This side plate hangs from the yoke of a drone's camera mount and carries the right end of the tilt axis, together with the servo that drives it. Datum: the tilt axis, z up, y fore and aft.

- At the axis: a flanged ball bearing, 16 mm outside, bonded in, its flange on the inner face.
- Above: a yoke block, z = 84 to 104 and 55 mm long, with M3 threads at y = ±12, z = 94 ± 5.5 and 3 mm dowels at y = ±17.5, z = 94.
- Servo: case 40.4 × 20 mm, 4.4 mm ear holes spaced 49.5 × 10 mm, output 10.1 mm from the case's middle. It sits on the outer face, output at z = 47.4 and pointing inward, case reaching down. Its height must adjust slightly to tension the belt.

The belt pulls with up to 196 N, 14.5 mm inside the plate's middle. This bearing also takes all side load, 50 N. Make 200 a year, light and flat.

A flat plate can hold the bearing, servo and block at their exact distances, so I rout it from 3 mm 7075-T6 sheet in one setting. It tapers from 61 mm wide at the yoke to 34 mm below the bearing.

The servo's window is 42 × 21 mm. That leaves 0.8 mm above and below the case. The 4.4 mm ear holes leave their M3 screws 0.7 mm each way, enough to slide the servo and tension the belt before the screws are tightened.

The window also makes the weak section: at its lower end two strips of 11.4 mm remain. The belt's offset gives 196 N × 14.5 mm = 2.8 N m, which over 34 mm³ is at most 83 MPa. The 50 N side load adds about 55 MPa at the window's upper end. The alloy yields at about 480.

The bearing's hole is 16.03 mm, room for retaining compound, with a lead-in chamfer. The dowels fit 3.02 mm holes and set the plate's position; the screws pass through 3.2 mm holes and only clamp.

The model, in build123d:

```python
"""Right cheek, drawn flat about the tilt axis: x is fore and aft, y is up, and z runs from the outer face to the inner one."""

from build123d import *

M3_HOLE = 3.2
DOWEL_FREE = 3.02
LEAD_IN = 0.3
SHEET = 3  # thickness of the plate
CORNER_R = 1.3  # least inside radius of routed pieces
BEAM_Y = 57  # from the mount's middle to the beams that carry the yoke, fore and aft
BELT_CENTRES = 47.38
PULLEY_FACE = 10
PULLEY_FLANGE = 1
BIG_BOSS = 2
SMALL_BOSS = 0.5
BIG_L = BIG_BOSS + PULLEY_FACE + 2 * PULLEY_FLANGE
SERVO_L = 40.4
SERVO_AXIS = 10.1
SERVO_HOLES = (49.5, 10)
SERVO_WINDOW = (42, 21)
SPLINE_TOP = 15.4
SPLINE_GRIP = 3.4
SERVO_MIDDLE = SERVO_AXIS - SERVO_L / 2
SERVO_SEAT = BIG_L + SMALL_BOSS + SPLINE_TOP - SPLINE_GRIP  # from the large pulley's foot to the servo's ears
BEARING_SEAT = 16.03
TILT_DROP = 123
YOKE_Y = BEAM_Y - SERVO_SEAT  # outer faces of the yoke plates
CHEEK_FOOT_R = 17
YOKE_BLOCK_H = 20
YOKE_BLOCK_Z = -29
YOKE_SCREW_PITCH = 11
CHEEK_SCREW_PITCH = 24
CHEEK_DOWEL_PITCH = 35


def symmetric(half):
    """A closed outline from its right half."""
    return [*half, *[(-x, y) for x, y in reversed(half)]]


def end_circles(part, radius):
    """The circular edges of one radius on a piece's lowest and highest faces."""
    levels = part.edges().filter_by(GeomType.CIRCLE).group_by(Axis.Z)
    return [edge for edge in levels[0] + levels[-1] if abs(edge.radius - radius) < 0.001]


def servo_cutout():
    """Window and ear holes for a standard servo, about its output."""
    with BuildSketch(mode=Mode.PRIVATE) as cutout:
        with Locations((SERVO_MIDDLE, 0)):
            RectangleRounded(*SERVO_WINDOW, CORNER_R)
            with GridLocations(*SERVO_HOLES, 2, 2):
                Circle(M3_HOLE / 2)
    return cutout.sketch


def cheek(corner):
    """Side plate about the tilt axis."""
    middle = TILT_DROP + YOKE_BLOCK_Z
    with BuildPart(mode=Mode.PRIVATE) as plate:
        with BuildSketch() as outline:
            Polygon(*symmetric([(CHEEK_FOOT_R, -CHEEK_FOOT_R), (YOKE_Y, middle - YOKE_BLOCK_H), (YOKE_Y, middle + YOKE_BLOCK_H / 2)]), align=None)
            fillet(outline.vertices().group_by(Axis.Y)[0], corner)
            fillet(outline.vertices().group_by(Axis.Y)[-1], 2)
        extrude(amount=SHEET)
        Hole(BEARING_SEAT / 2)
        chamfer(end_circles(plate.part, BEARING_SEAT / 2)[-1], LEAD_IN)
        with Locations((0, middle)):
            with GridLocations(CHEEK_DOWEL_PITCH, 0, 2, 1):
                Hole(DOWEL_FREE / 2)
            with GridLocations(CHEEK_SCREW_PITCH, YOKE_SCREW_PITCH, 2, 2):
                Hole(M3_HOLE / 2)
    return plate.part


blank, cutout = cheek(4), servo_cutout()
with BuildPart() as plate:
    add(blank)
    with BuildSketch():
        with Locations(Pos(0, BELT_CENTRES) * Rot(0, 0, 90)):
            add(cutout)
    extrude(amount=SHEET, mode=Mode.SUBTRACT)

result = plate.part
```
